This is the bottom of a bench stand that holds a glass culture vessel between four posts. Positions are from the centre of the base.

- Four round posts, 10 mm across with M5 tapped ends, stand on the top face at x ±102, y ±56 mm.
- Four push-in rubber feet go underneath, where you choose. Each is 12 mm across and 2 mm thick, with a ribbed stem 3.5 mm long for a 5 mm hole.
- The filled apparatus weighs 10.9 kg. Its centre of mass can lie 250 mm above the bench, and it must not fall over when tilted 10°.
- The base may weigh 1 kg at most.
- It must fit a round steam chamber 300 mm across.
- It is steamed at 121 °C and washed with detergent and ethanol.
- 200 a year.

The mass limit rules out a full plate: 6 mm of steel over this outline weighs about 2.1 kg. A 176 mm opening brings it to 0.9 kg. I cut it by laser from 304, which bears steam and washing, then drill and brush it.

Ears of 9 mm radius surround the post positions. M5 countersunk screws enter from below, so no screw stands proud under the plate; their 11.2 mm heads leave 3.4 mm of ear. Straight edges run from the ears to a 117 mm radius at front and back.

The feet sit at x ±72, y ±70 mm. With the centre of mass 250 mm up, the tipping angle is atan(70/250), about 16°. Their holes are blind: 3.5 mm deep plus a 1.5 mm drill point, which leaves 1 mm of the plate closed above.

CAD program (CadQuery, mm):

```python
"""Base."""

from math import acos, atan2, cos, degrees, hypot, radians, sin
import cadquery as cq

FOOT_AT = (72, 70)
FOOT_STEM = (5, 3.5)
BASE_R, BASE_BORE, BASE_T, EAR_R = 117, 176, 6, 9
POST_X = 102
POST_Y = 56
POST_TAP = 5
CORNERS = [(1, 1), (-1, 1), (-1, -1), (1, -1)]
POSTS = [(a * POST_X, b * POST_Y) for a, b in CORNERS]
FEET = [(a * FOOT_AT[0], b * FOOT_AT[1]) for a, b in CORNERS]
CLEAR = {3: 3.4, 4: 4.5, 5: 5.5, 8: 9}
SUNK_HEAD = 2.24  # ISO 10642 head, in diameters


def polar(r, angle):
    return r * cos(radians(angle)), r * sin(radians(angle))


def blind(d, depth):
    """A drilled hole, entering upward from z = 0."""
    return (
        cq.Workplane("XZ")
        .polyline([(0, 0), (d / 2, 0), (d / 2, depth), (0, depth + 0.3 * d)])
        .close()
        .revolve(360, (0, 0, 0), (0, 1, 0))
    )


def blend(r):
    """The angle at which a straight edge touches both the ear round a post and a circle about the axis."""
    return degrees(atan2(POST_Y, POST_X) + acos((r - EAR_R) / hypot(POST_X, POST_Y)))


def ear(angle):
    x, y = polar(EAR_R, angle)
    return POST_X + x, POST_Y + y


def base_blank():
    side = POST_X + EAR_R
    mid_x, mid_y = ear(blend(BASE_R) / 2)
    end_x, end_y = ear(blend(BASE_R))
    tangent_x, tangent_y = polar(BASE_R, blend(BASE_R))
    return (
        cq.Workplane("XY")
        .moveTo(-side, 0)
        .lineTo(side, 0)
        .lineTo(side, POST_Y)
        .threePointArc((mid_x, mid_y), (end_x, end_y))
        .lineTo(tangent_x, tangent_y)
        .threePointArc((0, BASE_R), (-tangent_x, tangent_y))
        .lineTo(-end_x, end_y)
        .threePointArc((-mid_x, mid_y), (-side, POST_Y))
        .close()
        .extrude(BASE_T)
        .mirror("XZ", union=True)
    )


stem = blind(*FOOT_STEM).val()
stems = cq.Workplane("XY").pushPoints(FEET).eachpoint(lambda loc: stem.moved(loc))

base = (
    base_blank()
    .faces("<Z")
    .workplane(origin=(0, 0, 0))
    .hole(BASE_BORE)
    .pushPoints(POSTS)
    .cskHole(CLEAR[POST_TAP], SUNK_HEAD * POST_TAP, 90)
    .cut(stems)
)

result = base
```
